The body of a twin screw chuck carries four swinging jaws and guides two 3 mm driver bits and M2 screws with 3.5 mm heads. From its rear face (X), centre line (Y) and middle plane (Z): a host groove 20 H7 wide and 15 long has its floor at Z = -9, with M4 bolts at X = 6 and 16; bits run at Y = ±5; jaws 6.92 wide reach from X = 22.5 out to 50.3, undersides at Z = ±3.15 with pads at ±3.02; their 3.48 x 26.8 pins lie along Y at X = 30, Z = ±6, with M2.5 screws and 5.1 washers at both ends; 3 mm springs at X = 25.5 reach in to Z = ±2.2; feed tubes, 5.9 outside and 4 inside, slant in from behind at 22.5°, aimed at X = 37.5. Jaw tips take 150 N sideways knocks, and tubes 100 N pushes. Air is slightly damp; 200 a year.

Bits, screws and jaws all need true positions in one piece, so I mill it from flat bar in 420 stainless, harden it, and grind the broad faces, tang, pin holes and the slot floors under the jaw pads. The cheeks taper to about 1 mm at the front, where a knocked jaw levers on them, and soft steel would have little in hand there.

Four slots 7 mm wide leave a 3 mm web and a core 6 mm thick. The core covers the 4 mm feed bores by 1 mm and holds the whole junction, since the body runs on to X = 40. Bit bores stay at 3.2 mm until X = 28, which keeps 0.6 mm of steel under the spring seats.

Notches 7 mm wide, with floors at Y = ±13.5, take the pin screws and washers. Each tube sits in a 6 mm socket, 6.5 deep, under an M4 thread for a set screw. A 4.4 mm lead-in below the tube means no edge faces a screw.

CAD program (CadQuery, mm):

```python
"""Body."""

import math
import cadquery as cq

THICK = 18
HALF = THICK / 2
BODY_L = 40
BODY_W = 35
TANG_W = 20  # ground to h6 about the bit bores: a tongue for the host's 20 H7 groove, which sets the chuck within 0.02 and 0.15 degrees
TANG_L = 15.3
ROOT_R = 0.5  # between tang and shoulder, and round the floors of slots and notches
CORNER_R = 0.4  # the tang's rear corners
FRONT_W = 19.2
FRONT_R = 1  # the cheeks' front corners
CHEEK_R = 40  # the sides curve in from the notches to the front
BEVEL_X = 34.7  # both broad faces fall away from here to the front
BEVEL_ANGLE = 30
BEVEL_R = 2
EDGE = 0.15  # broken edges
LEAD_IN = 0.3
MOUNT_X = (6, 16)
MOUNT_D = 4.5  # ISO 273 medium clearance for the host's M4 bolts
MOUNT_SINK_D = 5.7
PITCH = 10
CHANNELS = (PITCH / 2, -PITCH / 2)
BIT_BORE_D = 3.2  # for the host's 3 mm bits
FEED_D = 4  # the screw's head and 0.5
CHANNEL_X = 28  # the bit bore widens to the feed size here
DRILL_POINT = 140
FEED_ANGLE = 22.5
JUNCTION_X = 37.5  # tube and channel axes meet here
SOCKET_D = 6
SOCKET_DEPTH = 6.5
SET_SCREW_X = 20
SLOT_W = 7
SLOT_X = 20
FLOOR_Z = 3  # the core between the slots of the two faces holds the whole junction
PIVOT_X = 30
PIVOT_Z = 6
PIVOT_BORE_D = 3.5  # H7 in body and jaws, ground after hardening
NOTCH_W = 7
NOTCH_Y = 13.5
KEEPERS = [(side, face) for face in (1, -1) for side in (1, -1)]  # a screw in each end of each pin
SPRING_X = 25.5
SEAT_D = 3.3
SEAT_Z = 2.2
INLET_D = 4.4  # no step faces the oncoming screw
SET_SCREW_D = 4


def tan(degrees):
    return math.tan(math.radians(degrees))


FEED_COS, FEED_SIN = math.cos(math.radians(FEED_ANGLE)), math.sin(math.radians(FEED_ANGLE))
SHOULDER_X = TANG_L + (BODY_W - TANG_W) / 2 * tan(FEED_ANGLE)
FEED_L = (JUNCTION_X - TANG_L) * FEED_COS + (TANG_W - PITCH) / 2 * FEED_SIN  # junction to shoulder
SET_SCREW_Y = PITCH / 2 + (JUNCTION_X - SET_SCREW_X) * tan(FEED_ANGLE)
NOTCH_X = PIVOT_X - NOTCH_W / 2
FRONT_Z = HALF - (BODY_L - BEVEL_X) * tan(BEVEL_ANGLE)


def feed_plane(side):
    """Upright along a tube's axis, from its junction; x points to the hose."""
    return cq.Plane(
        origin=(JUNCTION_X, side * PITCH / 2, 0),
        xDir=(-FEED_COS, side * FEED_SIN, 0),
        normal=(side * FEED_SIN, FEED_COS, 0),
    )


def face_plane(face, height):
    """Parallel to the upper (1) or lower (-1) broad face; z points out of it."""
    return cq.Plane(origin=(0, 0, face * height), xDir=(1, 0, 0), normal=(0, 0, face))


def notch_plane(side, face):
    """On a pivot's axis, at the floor of its notch; z points out, x to the broad face."""
    return cq.Plane(
        origin=(PIVOT_X, side * NOTCH_Y, face * PIVOT_Z),
        xDir=(0, 0, face),
        normal=(0, side, 0),
    )


# Tang, shoulders and cheeks, seen on a broad face
body = (
    cq.Workplane("XY", origin=(0, 0, -HALF))
    .moveTo(0, -TANG_W / 2)
    .lineTo(0, TANG_W / 2)
    .lineTo(TANG_L, TANG_W / 2)
    .lineTo(SHOULDER_X, BODY_W / 2)
    .lineTo(NOTCH_X, BODY_W / 2)
    .radiusArc((BODY_L, FRONT_W / 2), CHEEK_R)
    .lineTo(BODY_L, -FRONT_W / 2)
    .radiusArc((NOTCH_X, -BODY_W / 2), CHEEK_R)
    .lineTo(SHOULDER_X, -BODY_W / 2)
    .lineTo(TANG_L, -TANG_W / 2)
    .close()
    .extrude(THICK)
)
body = body.edges("|Z and <X").fillet(CORNER_R)
body = body.edges("|Z and >X").fillet(FRONT_R)
body = body.edges("|Z").filter(lambda e: abs(e.Center().x - TANG_L) < EDGE).fillet(ROOT_R)

# Two round-ended jaw slots in each broad face
slots = (
    cq.Workplane(face_plane(1, FLOOR_Z))
    .pushPoints([(BODY_L, y) for y in CHANNELS])
    .slot2D(2 * (BODY_L - SLOT_X), SLOT_W)
    .extrude(HALF)
    .edges("<Z")
    .fillet(ROOT_R)
)
body = body.cut(slots).cut(slots.mirror("XY"))

# Notches for the keeper screws
notches = (
    cq.Workplane(notch_plane(1, 1))
    .pushPoints([(HALF / 2, 0)])
    .slot2D(HALF + NOTCH_W, NOTCH_W)
    .extrude(BODY_W / 2 - NOTCH_Y)
    .edges("<Y")
    .fillet(ROOT_R)
    .mirror("XY", union=True)
    .mirror("XZ", union=True)
)
body = body.cut(notches)

# Broken edges round both broad faces
body = body.edges("<Z or >Z").chamfer(EDGE)

# Bevelled front of cheeks and web
bevel = (
    cq.Workplane("XZ", origin=(0, BODY_W, 0))
    .polyline([(PIVOT_X, HALF), (BEVEL_X, HALF), (BODY_L, FRONT_Z), (BODY_L, THICK), (PIVOT_X, THICK)])
    .close()
    .extrude(2 * BODY_W)
    .edges(cq.selectors.NearestToPointSelector((BEVEL_X, 0, HALF)))
    .fillet(BEVEL_R)
)
body = body.cut(bevel).cut(bevel.mirror("XY"))

# Pin holes through cheeks and web
for side, face in KEEPERS:
    body = body.copyWorkplane(cq.Workplane(notch_plane(side, face))).cskHole(
        PIVOT_BORE_D, PIVOT_BORE_D + 2 * LEAD_IN, 90, depth=NOTCH_Y
    )

# Spring seats in the slots' floors
for y in CHANNELS:
    seat = (
        cq.Workplane("XZ", origin=(SPRING_X, y, 0))
        .polyline([
            (0, SEAT_Z),
            (SEAT_D / 2, SEAT_Z),
            (SEAT_D / 2, FLOOR_Z - LEAD_IN),
            (SEAT_D / 2 + LEAD_IN, FLOOR_Z),
            (0, FLOOR_Z),
        ])
        .close()
        .revolve(360, (0, 0, 0), (0, 1, 0))
    )
    body = body.cut(seat).cut(seat.mirror("XY"))

# Bit bores, which widen to the feed size ahead of the spring seats
for y in CHANNELS:
    bit_bore = (
        cq.Workplane("XY", origin=(0, y, 0))
        .polyline([
            (0, 0),
            (BODY_L, 0),
            (BODY_L, FEED_D / 2),
            (CHANNEL_X, FEED_D / 2),
            (CHANNEL_X - (FEED_D - BIT_BORE_D) / 2 / tan(DRILL_POINT / 2), BIT_BORE_D / 2),
            (LEAD_IN, BIT_BORE_D / 2),
            (0, BIT_BORE_D / 2 + LEAD_IN),
        ])
        .close()
        .revolve(360, (0, 0, 0), (1, 0, 0))
    )
    body = body.cut(bit_bore)

# Tube sockets and slanted feed bores
socket_floor = FEED_L - SOCKET_DEPTH
for side in (1, -1):
    feed_bore = (
        cq.Workplane(feed_plane(side))
        .polyline([
            (0, 0),
            (0, FEED_D / 2),
            (socket_floor - (INLET_D - FEED_D) / 2, FEED_D / 2),
            (socket_floor, INLET_D / 2),
            (socket_floor, SOCKET_D / 2),
            (FEED_L - LEAD_IN, SOCKET_D / 2),
            (FEED_L, SOCKET_D / 2 + LEAD_IN),
            (FEED_L, 0),
        ])
        .close()
        .revolve(360, (0, 0, 0), (1, 0, 0))
    )
    body = body.cut(feed_bore)

# M4 threads over the sockets, and the mounting holes
body = (
    body.copyWorkplane(cq.Workplane(face_plane(1, HALF)))
    .pushPoints([(SET_SCREW_X, side * SET_SCREW_Y) for side in (1, -1)])
    .cskHole(SET_SCREW_D, SET_SCREW_D + 2 * EDGE, 90, depth=HALF)
)
for face in (1, -1):
    body = (
        body.copyWorkplane(cq.Workplane(face_plane(face, HALF)))
        .pushPoints([(x, 0) for x in MOUNT_X])
        .cskHole(MOUNT_D, MOUNT_SINK_D, 90, depth=HALF)
    )

result = body
```
